Both ends of a robot's drive shaft need a cap that keeps the part there from sliding off. The shaft is 25 mm in diameter, is tapped M8 to a depth of 20 mm, and ends 1 mm below the face of the part it carries.

At one end that part is a sprocket hub with a flat face 48 mm across; the heads of six screws around it leave 56 mm free. At the other end it is a reducer's output sleeve, 40 mm outside. Both have a 25 mm bore with a keyway that reaches 15.8 mm from the axis. One cap should serve both ends.

In a skid turn the sprocket may push outward with 1,200 N. The outer cap sits in mud, and nothing should stand out for stones to catch. Make it for 400 a year.

The smaller face sets the diameter. At 38 mm the cap stays inside the 40 mm sleeve and still reaches 2.2 mm beyond the keyway's corners, so it bears all the way round.

Because the shaft ends 1 mm low, a flat cap clamps the hub or sleeve and never touches the shaft. One M8 screw holds it: 1,200 N on 36.6 mm² is 33 MPa.

The screw is countersunk, which leaves the outer face flush. The cap is 8 mm thick, so 3.5 mm of plain 9 mm hole remains below the countersink. A 25 mm screw then reaches 16 mm into the shaft.

It is turned, countersunk and parted from C45 bar, then tumbled and zinc-plated against the wet. With both faces flat and the edges chamfered, the same piece fits either end.

The part in CadQuery (millimetres):

```python
"""Hub cap."""

import cadquery as cq

CLEAR = {3: 3.4, 4: 4.5, 5: 5.5, 6: 6.6, 8: 9, 12: 12.5, 16: 16.5}
CAP_D, CAP_T = 38, 8
COUNTERSINK = 2.24 * 8  # ISO 10642 M8

result = (
    cq.Workplane("XY")
    .circle(CAP_D / 2)
    .extrude(CAP_T)
    .faces("<Z").edges().chamfer(0.5)
    .faces(">Z").edges().chamfer(1)
    .faces(">Z").workplane(origin=(0, 0, CAP_T))
    .cskHole(CLEAR[8], COUNTERSINK, 90)
)
```
